This panel carries the instruments of a vacuum glass lifter: an emergency stop with a 40 mm head, two 52 mm vacuum gauges, an attach button (29 mm), a release button (32 mm) and an alarm (29 mm), all for 22.5 mm holes with nuts 31 mm across behind, and a battery display 76 × 92 mm with a 61 mm square body and screws 78 mm apart. It closes a recess 376 × 108 mm, against a frame whose clear opening is 346 × 92 mm and whose M4 threads lie at the corners of 360 × 92 mm about the same centre. Gloved users must hit the stop without touching anything else; it lives outdoors, and we make 150 a year.

Seven units have to share a 346 × 92 mm opening, so the layout is the design. From the centre, the stop goes 145 mm to the left, at the end of the row, with 11 mm between its head and the next bezel. The gauges follow at -88 and -28 mm, 8 mm apart. Attach and release sit one above the other at 25 mm, 42 mm between centres so that their nuts clear. The alarm is at 63 mm and the display at 128 mm, its body in a 62 mm square window.

The plate is flat 2 mm DC01, laser-cut and powder-coated dark grey. At 375 × 107 mm it has 0.5 mm of room all round. Four 4.5 mm corner holes meet the frame's threads, so the whole panel can be wired on a bench and lifted out for repair.

An emergency stop needs a yellow ground behind its red head (ISO 13850), and grey paint alone would give it none. So a yellow disc 60 mm across, with a 22.5 mm hole, goes under the stop's collar. It shows 10 mm wide all round the head and clears the next gauge by 1 mm. It is an outdoor-grade self-adhesive one, stuck to the paint before the stop is fitted, so that it can't turn and rain doesn't creep in behind it.

The model, in build123d:

```python
"""Console face."""

from build123d import *

SKIN = 2
PANEL_HOLE = 22.5
DISPLAY_CUT = (62, 62)
DISPLAY_SCREWS = 78
CONSOLE_HALF = 190
CONSOLE_H = 110
FACE_W, FACE_H, FACE_SCREWS = 2 * (CONSOLE_HALF - SKIN), CONSOLE_H - SKIN, (360, 92)
STOP_AT, GAUGES_AT, BUTTONS_AT, BUZZER_AT, SCREEN_AT = (-145, 0), [(-88, 0), (-28, 0)], [(25, -21), (25, 21)], (63, 0), (128, 0)
SIDES = (-1, 1)
CUT = Mode.SUBTRACT


def grid(w, h, x=0, y=0):
    """The four corners of a hole pattern."""
    return [(x + i * w / 2, y + j * h / 2) for i in SIDES for j in SIDES]


def holes(d, *centres):
    with Locations(*centres):
        Circle(d / 2, mode=CUT)


def window(w, h, r, *centres):
    with Locations(*centres):
        RectangleRounded(w, h, r, mode=CUT)


def plate(t):
    """The pending sketch as a plate about its middle plane."""
    extrude(amount=t / 2, both=True)


SCREEN_HOLES = [(SCREEN_AT[0], s * DISPLAY_SCREWS / 2) for s in SIDES]
FACE_UNITS = [STOP_AT, *GAUGES_AT, *BUTTONS_AT, BUZZER_AT]  # a yellow disc 60 across lies under the stop's collar

with BuildPart() as p:
    with BuildSketch():
        RectangleRounded(FACE_W - 1, FACE_H - 1, 2)
        holes(PANEL_HOLE, *FACE_UNITS)
        window(*DISPLAY_CUT, 2, SCREEN_AT)
        holes(4.5, *SCREEN_HOLES)
        holes(4.5, *grid(*FACE_SCREWS))
    plate(SKIN)

result = p.part
```
